- Fills the side frame of a media cabinet and carries a door's hinges, two loose shelves and a fixed shelf. Needed: 6,000 a year, for left and right sides.
- Datums: floor, mid-depth, and the frame's inner face, with which the panel is flush.
- Posts: 320 apart. Rails: edges at 174 and 980 high.
- Grooves: 6.5 wide, starting 9 from the inner face; 7 deep in posts and upper rail, 11 in the lower rail. The posts' grooves end round, at 164.75 and 989.25 high.
- Hinge plates: 5 mm holes 140 ahead of mid-depth, at 231, 263, 731 and 763.
- Shelf pins: 5 mm holes 140 ahead and behind, at 338, 370, 402, 578, 610 and 642.
- Fixed shelf, at 859: studs (5 mm holes) 112 ahead and behind, 8 mm dowels 80 ahead and behind.
- A child on the door pulls each hinge with about 210 N.
- It must not be possible to glue it in upside down.
- Humidity 30 to 65%.

Solid pine 320 wide would move about 3.5 mm over a year and couldn't be glued on all sides. Veneered plywood can, and it stiffens the frame. It is 15 thick, so holes 12 deep stay blind with 3 left.

A 6 mm tongue runs all round, flush with the outer face. It is about 6 long, but 10 at the lower edge, where the groove is deeper. Upside down, that long tongue would stand 3 too high for the upper rail's groove. Its two corners are cut off by 12 so that they pass the round ends of the posts' grooves.

The hinge holes are repeated on the rear line. Both rows are then alike, and one panel serves left and right. All 24 holes are bored from the inner face on the router, in the same set-up. The body has 0.2 of room to the frame on each side for glue.

CAD program (CadQuery, mm):

```python
"""Side panel. Its inner face, at x = 0, is flush with the posts'. Both rows of system holes are alike, so it serves either side."""

import cadquery as cq

HEIGHT = 1070
TOP = 20
POST = 40
SIDE = 320
SETBACK = 3  # front rails, bay shelf and doors lie behind the posts' faces
LOWER_RAIL = 40
BASE_Z = 104
BOARD = 18  # shelves and divider
SIDE_RAIL_HEIGHT = 70
PANEL = 15
TONGUE = 6
PANEL_KEY = 4  # a side panel's lower tongue and its groove are so much deeper, so it can't go in upside down
SHELF_ZS = (370, 610)
DOOR_HEIGHT = 700
GAP = 3
DOOR = 20
GLUE_ROOM = 0.2  # beside a tenon, a lap or the side panel
SYSTEM_PITCH, SYSTEM_LINE, SYSTEM_HOLE, SYSTEM_DEPTH = 32, 37, 5, 12
HINGE_SPACING = 500
DOWEL = 8
DOWEL_DEPTH = 16
BAY_CAM_YS, BAY_DOWEL_YS = (-112, 112), (-80, 80)
BAY_DOWEL_SHIFT = 4  # toward the shelf, so that the holes in the side panel are blind
BOTH = (-1, 1)
INNER_Y = SIDE / 2
REAR_Y = INNER_Y + POST
FRONT_Y = SETBACK - REAR_Y
CASE_Z = HEIGHT - TOP
FLOOR_Z = BASE_Z + LOWER_RAIL
DOOR_Z = FLOOR_Z + GAP + DOOR_HEIGHT / 2
UNDER_BAY_Z = FLOOR_Z + DOOR_HEIGHT + 2 * GAP
BAY_Z = UNDER_BAY_Z + BOARD / 2
PANEL_Z, PANEL_HEIGHT = (BASE_Z + CASE_Z) / 2, CASE_Z - BASE_Z - 2 * (SIDE_RAIL_HEIGHT - TONGUE)
SYSTEM_Y = FRONT_Y + DOOR + SYSTEM_LINE
HINGE_ZS = (DOOR_Z - HINGE_SPACING / 2, DOOR_Z + HINGE_SPACING / 2)
PLATE_ZS = [z + k * SYSTEM_PITCH / 2 for z in HINGE_ZS for k in BOTH]
PIN_YS, PIN_ZS = (SYSTEM_Y, -SYSTEM_Y), [z + k * SYSTEM_PITCH for z in SHELF_ZS for k in (-1, 0, 1)]

tongue = (
    cq.Workplane("YZ", origin=(PANEL, 0, PANEL_Z - PANEL_KEY / 2))
    .rect(SIDE + 2 * TONGUE, PANEL_HEIGHT + PANEL_KEY)
    .extrude(-TONGUE)
    .edges("|X")
    .edges("<Z")
    .chamfer(2 * TONGUE)  # so that the long tongue passes the posts
)

part = (
    cq.Workplane("YZ", origin=(0, 0, PANEL_Z))
    .rect(SIDE - 2 * GLUE_ROOM, PANEL_HEIGHT - 2 * (TONGUE + GLUE_ROOM))
    .extrude(PANEL)
    .union(tongue)
)

result = (
    part.copyWorkplane(cq.Workplane("YZ"))
    .pushPoints([(y, z) for y in PIN_YS for z in PLATE_ZS + PIN_ZS])
    .circle(SYSTEM_HOLE / 2)
    .cutBlind(SYSTEM_DEPTH)
    .copyWorkplane(cq.Workplane("YZ"))
    .pushPoints([(y, BAY_Z) for y in BAY_CAM_YS])
    .circle(SYSTEM_HOLE / 2)
    .cutBlind(SYSTEM_DEPTH)
    .copyWorkplane(cq.Workplane("YZ"))
    .pushPoints([(y, BAY_Z) for y in BAY_DOWEL_YS])
    .circle(DOWEL / 2)
    .cutBlind(DOWEL_DEPTH - BAY_DOWEL_SHIFT)
)
```
